A camera turret pans endlessly under an aircraft on a hollow shaft, and this fixed part holds the shaft's two 6803 bearings (17 × 26 × 5 mm) and the motor's stator; 40 are needed a year. With heights from the lower bearing's underside, the bearings' inner rings sit apart on the shaft, the lower one on a 20 mm shoulder at 0 and the upper one under a circlip at 15 mm, the stator of 40 mm diameter sits from 20 to 26 mm, and a fixed plate above, at 38.5 mm, takes four M3 screws on a 46 mm circle, while the yoke's turning flange, 37.5 mm across, comes up to -2 mm. A landing on the aircraft's back pushes the turret upward with up to 500 N, and the motor must stay concentric with the bearings.

The small gap between stator and rotor calls for one axis through everything, so I turn the part from 6061-T6 bar and cut bearing seat, snap-ring groove and stator seat in one chucking.

The bearing seat is 25.99 mm, a light press. A snap ring in a groove from 5 to 6.3 mm lies between the bearings, with a spacer under the upper one, and stops them both ways. At 500 N its groove, 0.4 mm deep, bears 500 / (π × 26 × 0.4) = 15 MPa. A lip only 1.2 mm thick closes the bottom and clears the turning flange by 0.8 mm.

Outside, the part is 32 mm across at the lower bearing and opens through a 45° cone to 52 mm. The wall round the stator is then 6 mm thick, just enough for four M3 threads, 7 mm deep, on the 46 mm circle. It is anodised with seats and threads masked.

CAD program (OpenSCAD, mm):

```openscad
// Pan housing.

$fn = 96;

SHAFT_SEAT = 4.5;
BEARING_D = 26;
BEARING_W = 5;
SNAP_GROOVE = [26.8, 1.3];  // diameter, width
MOTOR_D = 40;
YOKE_TOP = 70;
PAN_BEARING_Z = YOKE_TOP + SHAFT_SEAT;
PAN_STACK_Z = 94.5;
SPIDER_Z = 113;
HOUSING_D = 52;
HOUSING_SCREW_R = 23;

seat = 3 * BEARING_W;
step = PAN_STACK_Z - PAN_BEARING_Z;
top = SPIDER_Z - PAN_BEARING_Z;
r = BEARING_D / 2 - 0.005;  // the bearings' seat is M7
outer = HOUSING_D / 2;
motor = MOTOR_D / 2 + 0.02;
eps = 0.01;

// The outside from the bottom up, and the inside from the top down; z = 0 is the lip under the lower bearing.
module housing_profile() {
    polygon([
        [r + 3, -1.2],
        [r + 3, seat - 9],
        [outer, seat + 1],
        [outer, top],

        [motor + 0.5, top],
        [motor, top - 0.5],
        [motor, step],
        [motor - 1, step],
        [motor - 1, seat + 0.5],
        [r + 0.5, seat + 0.5],
        [r, seat],
        [r, 0],
        [r - 1.5, 0],
        [r - 1.5, -1.2]
    ]);
}

module housing_screws() {
    for (t = [0 : 90 : 270])
        rotate([0, 0, t])
            translate([HOUSING_SCREW_R, 0, top]) {
                translate([0, 0, -7])
                    cylinder(d = 3, h = 7 + eps);  // M3
                translate([0, 0, -9])
                    cylinder(d = 2.5, h = 9 + eps);
            }
}

difference() {
    rotate_extrude()
        housing_profile();
    translate([0, 0, BEARING_W])
        cylinder(d = SNAP_GROOVE[0], h = SNAP_GROOVE[1]);
    housing_screws();
}
```
